- Keeps rain and dust out where an arm tube leaves the body of a drone.
- The tube is eight-sided, 34 wide and 42 high, its corners cut by 9 mm each way. Datum: its axis.
- The body's mouth follows the same eight faces about 2 mm away, with up to 0.25 mm more at the sides for draft. It is split into two shells, which close on the seal from above and below. The lower one ends 11 mm above the axis and the upper one starts at 14.5 mm; a foam strip fills the 3.5 mm between them and ends against the seal.
- The seal goes on over the tube's free end before anything else is fitted there, is bedded on the tube in sealant, and stays through many openings of the upper shell.
- It carries no load beyond its own squeeze.
- 1,200 a year.

A gap that follows the tube all round suits a plain ring of closed-cell foam. The ring is 3 mm wide and 3 mm thick, so the nominal 2 mm gap squeezes it by a third. At the drafted sides it still keeps about a quarter.

Its inside is the tube's own outline, so it sits on all eight faces without stretching. That gives it no grip of its own; the sealant under it holds it in place when the upper shell comes off. The outer corners are rounded, because the outline is simply offset by 3 mm.

The ring is closed. It can slip over the free end, so there is no joint to leak where the two shells meet. A steel-rule die cuts it from 3 mm sheet in one stroke, with no trimming.

The part in CadQuery (millimetres):

```python
"""Stem seal."""

import cadquery as cq

SEAL_T = 3
STEM = (34, 42, 9)


def both(half):
    """The corners of a symmetric outline from those at +x."""
    return [*half, *((-x, *rest) for x, *rest in half[::-1])]


def octagon(width, height, corner):
    return both([(width / 2 - corner, -height / 2), (width / 2, corner - height / 2), (width / 2, height / 2 - corner),
                 (width / 2 - corner, height / 2)])


stem = cq.Workplane("XY").polyline(octagon(*STEM)).close().extrude(SEAL_T)

# round a stem, in the mouth of its sleeve
seal = cq.Workplane("XY").polyline(octagon(*STEM)).close().offset2D(SEAL_T, "arc").extrude(SEAL_T).cut(stem)

result = seal
```
